- Job: carries one folding rotor arm of a drone at the hull's edge. 1,200 a year.
- Datum: the arm's axis where it meets the block; x outward, z up. The arm rises 5°.
- Hull: two 3 mm plates, faces at z -28 and 10. The lower ends between x -12.5 and -11, the upper at -9.5. The rim leaves a gap 40.6 wide.
- Arm: its hinge lug, 26 wide over the bushes, turns on a 6 mm pin at x 9.1, z -23.3. Its flat end closes square to the arm's axis, up to 18 above it. Folded 75° down, its heel rests on the same plane, down to z -29.
- Latch: a hook passes over at z 27 and bears on a flat back at x -9, down to z 22. Under the hook, an M3 × 6 cap screw goes into each side of the block, at x -5, z 22.5.
- Leads: a 20 mm bush, 8 long, at z -4, starting at x -9. Plugs need room behind it.
- Load: 62 N of lift, 498 out along the arm.
- Outdoors, rain.

Lift gives 62 × 0.491 = 30 N·m about the hinge. That presses the arm against the face 42 mm above the pin, so pin and face each see about 0.7 kN. Aluminium 6061 is ample; it is milled and tumbled, and stands rain bare.

The closing face leans back 5°, so the arm's end can be cut square. It runs down to z -31, ahead of the lower plate, to give the folded arm's heel something to rest on. Two ears 6.9 mm thick leave 26.2 mm for the lug.

The body fills the 38 mm between the plates and takes four M4 threads from each side, 9 mm deep. Between them a pocket 22 wide and 30 high leaves room for plugs and saves weight, and its 5.5 mm corners suit a long cutter. A 20 mm hole takes the bush through the remaining wall. Above the plates a lip rises to z 26.5, with a flat back for the hook. Each end of the lip has an M3 thread.

CAD program (CadQuery, mm):

```python
"""Root block. Origin on the arm's axis at the closing face, which leans back by the dihedral."""

import math
import cadquery as cq

SIDES = (1, -1)
PITCH = {2.5: 0.45, 3: 0.5, 4: 0.7, 5: 0.8}
LEAD_IN = 0.3
PLATE = 3
DECK_Z = 41
ARM_Z = 31
DIHEDRAL = 5
BLOCK_W, BLOCK_BACK, BLOCK_END, BLOCK_TOP = 40, -9, -34, 26.5
BLOCK_SCREWS = [(x, y) for x in (-17.5, -28.5) for y in (-15.5, 15.5)]
BLOCK_POCKET = (22, 30)
BLOCK_WAY_D = 20
WAY_Z = -4
BLOCK_THREAD = 9
LIP_SCREW, LIP_THREAD = (-5, 22.5), 7.5  # in both ends of the lip that the latch hooks over: x, z
HINGE_AT, HINGE_D, EAR_R, EAR_GAP = (7, -24), 6, 6.5, 26.2


def turned(x, z, angle):
    a = math.radians(angle)
    return x * math.cos(a) - z * math.sin(a), x * math.sin(a) + z * math.cos(a)


def tapped(body, mouths, way, m, depth):
    """Blind threads, drilled three pitches deeper."""
    thread = mouths.circle(m / 2).extrude(way * depth)
    drill = mouths.circle((m - PITCH[m]) / 2).extrude(way * (depth + 3 * PITCH[m]))
    return body.cut(thread).cut(drill)


low, high, lean = PLATE - ARM_Z, DECK_Z - ARM_Z, math.tan(math.radians(DIHEDRAL))
pin = turned(*HINGE_AT, DIHEDRAL)

root = (
    cq.Workplane("XZ")
    .polyline([(BLOCK_END, low), (BLOCK_BACK, low), (BLOCK_BACK, -ARM_Z), (ARM_Z * lean, -ARM_Z), (-BLOCK_TOP * lean, BLOCK_TOP),
               (BLOCK_BACK, BLOCK_TOP), (BLOCK_BACK, high), (BLOCK_END, high)])
    .close()
    .extrude(BLOCK_W / 2, both=True)
    .faces(">Z").edges(">X").fillet(1.5)
)

hinge_x, hinge_z = HINGE_AT
for s in SIDES:
    ear = (
        cq.Workplane("XZ")
        .workplane(offset=s * EAR_GAP / 2)
        .moveTo(*turned(-2, hinge_z - EAR_R, DIHEDRAL))
        .lineTo(*turned(hinge_x, hinge_z - EAR_R, DIHEDRAL))
        .threePointArc(turned(hinge_x + EAR_R, hinge_z, DIHEDRAL), turned(hinge_x, hinge_z + EAR_R, DIHEDRAL))
        .lineTo(*turned(-2, hinge_z + EAR_R, DIHEDRAL))
        .close()
        .extrude(s * (BLOCK_W - EAR_GAP) / 2)
    )
    root = root.union(ear)

# pin hole through both ears, with a lead-in at each outer face
root = root.cut(cq.Workplane("XZ").center(*pin).circle(HINGE_D / 2).extrude(BLOCK_W, both=True))
root = (
    root.faces("<Y or >Y")
    .edges("%CIRCLE")
    .filter(lambda e: abs(e.radius() - HINGE_D / 2) < 1e-3)
    .chamfer(LEAD_IN)
)

pocket = (
    cq.Workplane("YZ", origin=(BLOCK_END, 0, (low + high) / 2))
    .rect(*BLOCK_POCKET)
    .extrude(BLOCK_BACK - BLOCK_END)
    .edges("|X").fillet(5.5)
)
way = cq.Workplane("YZ", origin=(BLOCK_BACK - 1, 0, WAY_Z)).circle(BLOCK_WAY_D / 2).extrude(20)
root = root.cut(pocket).cut(way)

root = tapped(root, cq.Workplane("XY", origin=(0, 0, low)).pushPoints(BLOCK_SCREWS), 1, 4, BLOCK_THREAD)
root = tapped(root, cq.Workplane("XY", origin=(0, 0, high)).pushPoints(BLOCK_SCREWS), -1, 4, BLOCK_THREAD)
for s in SIDES:
    root = tapped(root, cq.Workplane("XZ", origin=(0, s * BLOCK_W / 2, 0)).pushPoints([LIP_SCREW]), s, 3, LIP_THREAD)

result = root
```
